Each track wheel of a mower turns on two 20 mm bore bearings, and this is the fixed axle through them. Measured outward from the wheel's middle, the inner rail lies from −31 to −26.2 mm with a 20.4 mm hole, and the outer rail's inner face is at +26.2, with a 13 mm hole for an M12 bolt with thread lock. At the front idler both holes are slots of these widths, for tensioning the track, and a fork's legs, 4.76 mm thick, lie inside the rails. The bearings fill 4.1 to 18.1 mm on both sides, with spacers between them and out to the rails or the fork, and their open sides face each other. The middle spacer has a 20.5 mm bore, and 3 mm holes through its wall for the grease. Grease must reach that middle gap from an M6 nipple on the inner side, and the pin must slide out for a wheel change after years in mud. A tight track loads a wheel with up to 5 kN; 3,000 a year.

The pin goes in from the inner rail, so it has a 28 mm head there and a bolt at the other end. It ends 0.6 mm short of the outer rail. The M12 bolt therefore clamps rails, spacers and bearing rings together, and not the pin's end.

The head has two milled flats, 24 mm apart, for a spanner. With a round head, nothing holds the pin while the bolt is undone: once the clamping eases, the thread lock can turn both together, and the wheel can't be changed. The flats go over the head's outer 4 mm only; the 2 mm next to the rail stay round, to bear fully beside the front idler's slot.

I turn it from C45 bar to 19.96 mm, which leaves room for zinc plating and still slides through the bearings. Half of 5 kN at 17.5 mm from a rail is 44 N·m. That makes 65 MPa where the M12 thread hollows the pin and about 72 at the grease hole, without counting the clamped stack.

The grease way extends the threads' own drillings. A 5 mm bore leads from the M6 thread in the head to the bottom of the M12 drilling, and a 3 mm cross hole, 1 mm from the middle, lets the grease out between the bearings.

CAD program (build123d, mm):

```python
"""Wheel pin. Goes in from the inner rail; tapped M12 for the outer bolt and M6 for the grease nipple"""

import math
from build123d import *

def tan(degrees):
    return math.tan(math.radians(degrees))


PLATE = 4.76
WHEEL_BEARING = (20, 47, 14)
WHEEL_PIN_D = WHEEL_BEARING[0] - 0.04  # slides through the bearings once it is plated
RAIL_Y = 31
RAIL_GAP = RAIL_Y - PLATE  # the rails are welded on gauge blocks 0.4 wider, and drawn as the axle bolts pull them in
PIN_TAPPED = 22
PIN_DRILLED = 28
HEAD_FLATS, HEAD_FLATS_L = 24, 4  # the rest of the head stays round, to bear beside the front idler's slot
LOW = (Align.CENTER, Align.CENTER, Align.MIN)
FORE = (1, 0, 0)


def normal(facet):
    return sum((a.cross(b) for a, b in zip(facet, facet[1:] + facet[:1])), Vector()).normalized()


def outline(points, radius=0):
    """A flat shape through the points, its corners rounded."""
    points = [Vector(*p) for p in points]
    with BuildSketch() as shape:
        Polygon(*(points if normal(points).Z > 0 else points[::-1]), align=None)
        if radius:
            fillet(shape.vertices(), radius)
    return shape.sketch


def turned(profile):
    """A round body about z from its half section, as (diameter, z)."""
    with BuildPart() as body:
        with BuildSketch(Plane.XZ):
            add(outline([(d / 2, z) for d, z in profile]))
        revolve(axis=Axis.Z)
    return body.part


def facing(origin, way, across=None):
    """A place whose z points along way."""
    return Plane(origin, z_dir=way, x_dir=across or (FORE if abs(Vector(way).X) < 1e-6 else (0, 1, 0))).location


d, head, end = WHEEL_PIN_D, -RAIL_Y - 6, RAIL_GAP - 0.6
with BuildPart() as pin:
    add(turned([(6, head), (26, head), (28, head + 1), (28, -RAIL_Y), (d, -RAIL_Y), (d, end - 1), (d - 2, end), (12, end), (12, end - PIN_TAPPED), (10.2, end - PIN_TAPPED),
                (10.2, end - PIN_DRILLED), (5, end - PIN_DRILLED - 2.6 * tan(31)), (5, head + 9), (6, head + 9)]))
    with Locations(facing((0, 0, -1), FORE)):
        Cylinder(3 / 2, d, align=LOW, mode=Mode.SUBTRACT)  # grease way
    with Locations(*[(side * (HEAD_FLATS + 10) / 2, 0, head) for side in (1, -1)]):
        Box(10, 30, HEAD_FLATS_L, align=LOW, mode=Mode.SUBTRACT)  # flats for the spanner that holds the pin while its bolt is undone

result = pin.part
```
